- Job: stands a table-top robot arm on a bench. Datum: bench face z = 0, on the arm's vertical axis.
- Bench: four M6 bolts at 45°, 135°, 225° and 315°, and two 5 mm pins at 0° and 180°, all on a 110 mm circle.
- Arm: a 76.96 mm spigot, 10.5 long, enters from z = 95.9. Eight radial M4 countersunk screws from 22.5° at z = 90.9; a 3 mm dowel at 180°, z = 92.9.
- A cover ring needs an 84.6 mm neck, 10.5 high, below the top.
- Cable: 8 mm, at −90°, z = 9.5, with a 12 mm bush. Its saddle has two M3 screws 17 apart, 50.5 from the axis, driven from below. One M3 earth screw.
- Hose clips: M4 at 157°, z = 14, and 127°, z = 17.
- Hard stop: 128 N m, twisting or tilting.
- Room: 140 mm circle. Indoors, splashes. 2,000 a year.

The foot has to spread a 128 N m tilt over four bolts and leave its middle free for wires. Tilting about its edge loads the worst bolt with about 680 N, which an M6 carries easily.

It is a round part, so I turn it from 6061-T6 bar and anodise it, masked under the earth screw and the saddle; no mould is needed. The skirt is 128 mm across and straight for about 13 mm. A blend and a cone run from there to 88 mm under the neck.

The cone would cover the bolts, so four vee pockets are milled down to z = 23. Their roots lie 49.2 mm from the axis, which leaves 0.8 mm beside a 10 mm bolt head. The hollow is 92 mm wide up to z = 30, which leaves 3.2 mm of wall at the pocket roots, then narrows to 74 mm.

A pocket 9.5 mm deep in the underside takes the saddle. Its roof cuts the cable's hole in half, and that groove holds the jacket.

CAD program (CadQuery, mm):

```python
"""Foot."""

import math
import cadquery as cq

SHOULDER_HEIGHT = 151.9
RUNNING_GAP = 0.5
COLLAR = 1
NECK_STEP = 1.7
LEAD_IN = 0.5
SCREW_SINK = 0.25
DOWEL_D = 3
SEAM_SLOT_PLAY = 0.03
SEAM_SLOT_DEPTH = 5
FOOT_D, FOOT_SKIRT, FOOT_BLEND = 128, 19, 40
FOOT_BOLTS, FOOT_BOLT_HOLE, FOOT_PIN, FOOT_PIN_DEPTH = 110, 6.6, 5, 8
FOOT_ROOM = (92, 30)  # across, high
FOOT_BORE = 74
POCKET_FLOOR, POCKET_RADIUS, POCKET_ROOT, POCKET_OPENING = 23, 8, 49.2, 130
CABLE_HEIGHT = 9.5
BUSH_D = 12
CABLE_HOLE = 8.2
BUSH_SEAT = 6
SADDLE_RADIUS, SADDLE_SCREWS, SADDLE_THREAD = 50.5, 17, 8.5
SADDLE_POCKET = (30, 55.5, CABLE_HEIGHT, 3.5)  # wide, reach from the axis, deep, corner radius
EARTH_ANGLE, EARTH_RADIUS, EARTH_THREAD = 30, 41.5, 7
HOSE_SCREW = 4
HOSE_SCREW_THREAD = 8
FOOT_CLIPS = ((157, 14, 180), (127, 17, -66))  # the screw's angle round the foot and its height, the clip's turn about it
PITCH = {1.6: 0.35, 2: 0.4, 2.5: 0.45, 3: 0.5, 4: 0.7, 6: 1}
CLEARANCE = {1.6: 1.8, 2: 2.2, 2.5: 2.9, 3: 3.4, 4: 4.5, 6: 6.6}


def tan(angle):
    return math.tan(math.radians(angle))


def polar(radius, angle, z=0):
    return cq.Vector(radius * math.cos(math.radians(angle)), radius * math.sin(math.radians(angle)), z)


class Size:
    """One size of joint. Its axis is z, with the output below; the side port looks along +x from the origin."""

    def __init__(self, name, d, end, neck, spigot, seam_screw, screws):
        self.name = name
        self.neck = neck
        self.spigot = spigot
        self.seam_screw = seam_screw
        self.screws = screws
        self.r = d / 2
        self.neck_r = self.r - NECK_STEP
        self.out = end + RUNNING_GAP + COLLAR


LARGE = Size("Large", d=88, end=54.5, neck=10.5, spigot=77, seam_screw=4, screws=8)
FOOT_HEIGHT = SHOULDER_HEIGHT - LARGE.out


def turned(*points):
    """A round piece from its half section. A point is (r, z)."""
    return cq.Workplane("XZ").polyline(points).close().revolve(360, (0, 0, 0), (0, 1, 0)).val()


def drill_depth(d, thread_depth):
    return thread_depth + 3 * PITCH[d]


def tapped(d, depth):
    """A blind tapped hole that runs down from z = 0."""
    core, floor = (d - PITCH[d]) / 2, -drill_depth(d, depth)
    return turned((0, 0), (d / 2, 0), (d / 2, -depth), (core, -depth), (core, floor), (0, floor - core * tan(20)))


def screw_angles(j):
    return [(k + 0.5) * 360 / j.screws for k in range(j.screws)]


def radial(radius, angle, z):
    """A place on a round wall, with z pointing out of it."""
    return cq.Location(cq.Plane(origin=polar(radius, angle, z), xDir=(0, 0, 1), normal=polar(1, angle)))


def seam_screws(j):
    """The screw heads of a seam. A seam's origin is the middle of the port's face, and its z points out of the port."""
    return [radial(j.neck_r - SCREW_SINK, a, 0.25 - j.neck / 2) for a in screw_angles(j)]


def countersinks(j):
    head, hole = 1.12 * j.seam_screw, CLEARANCE[j.seam_screw] / 2
    sink = turned((0, 0.5), (head + 0.5, 0.5), (hole, hole - head), (hole, -5), (0, -5))
    return [sink.moved(place) for place in seam_screws(j)]


def dowel_slot(j):
    return (
        cq.Workplane("XY", origin=(-j.spigot / 2, 0, 0))
        .box(2 * (j.r - j.spigot / 2), DOWEL_D + SEAM_SLOT_PLAY, 2 * SEAM_SLOT_DEPTH)
        .val()
    )


FOOT_BOLT_ANGLES = (45, 135, 225, 315)
SADDLE_HOLES = [
    cq.Location((x, -SADDLE_RADIUS, SADDLE_POCKET[2]), (1, 0, 0), 180) for x in (SADDLE_SCREWS / 2, -SADDLE_SCREWS / 2)
]
FOOT_CLIP_HOLES = [radial(FOOT_D / 2, angle, z) for angle, z, turn in FOOT_CLIPS]


def foot_section():
    j, (room, roof), top = LARGE, FOOT_ROOM, FOOT_HEIGHT
    shoulder = top - j.neck
    slope = math.atan2(FOOT_D / 2 - j.r, shoulder - FOOT_SKIRT)
    blend = FOOT_BLEND * math.tan(slope / 2)  # from the corner to the ends of the arc
    return (
        cq.Workplane("XZ")
        .moveTo(room / 2 + LEAD_IN, 0)
        .lineTo(FOOT_D / 2 - LEAD_IN, 0)
        .lineTo(FOOT_D / 2, LEAD_IN)
        .lineTo(FOOT_D / 2, FOOT_SKIRT - blend)
        .tangentArcPoint(
            (FOOT_D / 2 - blend * math.sin(slope), FOOT_SKIRT + blend * math.cos(slope)), relative=False
        )
        .lineTo(j.r, shoulder)
        .lineTo(j.neck_r, shoulder)
        .lineTo(j.neck_r, top - 0.3)
        .lineTo(j.neck_r - 0.3, top)
        .lineTo(j.spigot / 2 + LEAD_IN, top)
        .lineTo(j.spigot / 2, top - LEAD_IN)
        .lineTo(j.spigot / 2, shoulder - 1)
        .lineTo(FOOT_BORE / 2, shoulder - 1)
        .lineTo(FOOT_BORE / 2, roof + LEAD_IN)
        .lineTo(FOOT_BORE / 2 + LEAD_IN, roof)
        .lineTo(room / 2, roof)
        .lineTo(room / 2, LEAD_IN)
        .close()
    )


def pocket_corners():
    """The vee over a foot bolt, opening along +x: one end, the apex and the other end."""
    half = POCKET_OPENING / 2
    apex = cq.Vector(POCKET_ROOT + POCKET_RADIUS - POCKET_RADIUS / math.sin(math.radians(half)), 0, 0)
    return [apex + polar(36, half), apex, apex + polar(36, -half)]


vee = (
    cq.Workplane("XY", origin=(0, 0, POCKET_FLOOR))
    .polyline([(p.x, p.y) for p in pocket_corners()] + [(FOOT_D, 0)])
    .close()
    .extrude(FOOT_HEIGHT)
    .edges("|Z")
    .edges("<X")
    .fillet(POCKET_RADIUS)
)

foot = foot_section().revolve(360, (0, 0, 0), (0, 1, 0))
for angle in FOOT_BOLT_ANGLES:
    foot = foot.cut(vee.rotate((0, 0, 0), (0, 0, 1), angle))
foot = (
    foot.copyWorkplane(cq.Workplane("XY"))
    .pushPoints([polar(FOOT_BOLTS / 2, a).toTuple()[:2] for a in FOOT_BOLT_ANGLES])
    .circle(FOOT_BOLT_HOLE / 2)
    .cutBlind(FOOT_HEIGHT)
)
foot = (
    foot.copyWorkplane(cq.Workplane("XY"))
    .pushPoints([(FOOT_BOLTS / 2, 0), (-FOOT_BOLTS / 2, 0)])
    .circle(FOOT_PIN / 2)
    .cutBlind(FOOT_PIN_DEPTH)
)
foot = (
    foot.copyWorkplane(cq.Workplane("XZ", origin=(0, -FOOT_D / 2, CABLE_HEIGHT)))
    .pushPoints([(0, 0)])
    .cboreHole(CABLE_HOLE, BUSH_D, BUSH_SEAT, FOOT_D / 4)
)

# Pocket for the saddle that clamps the main cable
wide, reach, deep, corner = SADDLE_POCKET
foot = foot.cut(
    cq.Workplane("XY").center(0, -reach / 2).rect(wide, reach).extrude(deep).edges("|Z").fillet(corner)
)
for place in SADDLE_HOLES:
    foot = foot.cut(tapped(3, SADDLE_THREAD).moved(place))
earth = cq.Location(polar(EARTH_RADIUS, EARTH_ANGLE, FOOT_ROOM[1]), cq.Vector(1, 0, 0), 180)
foot = foot.cut(tapped(3, EARTH_THREAD).moved(earth))
for place in FOOT_CLIP_HOLES:
    foot = foot.cut(tapped(HOSE_SCREW, HOSE_SCREW_THREAD).moved(place))
for tool in [*countersinks(LARGE), dowel_slot(LARGE)]:
    foot = foot.cut(tool.translate(cq.Vector(0, 0, FOOT_HEIGHT)))

result = foot
```
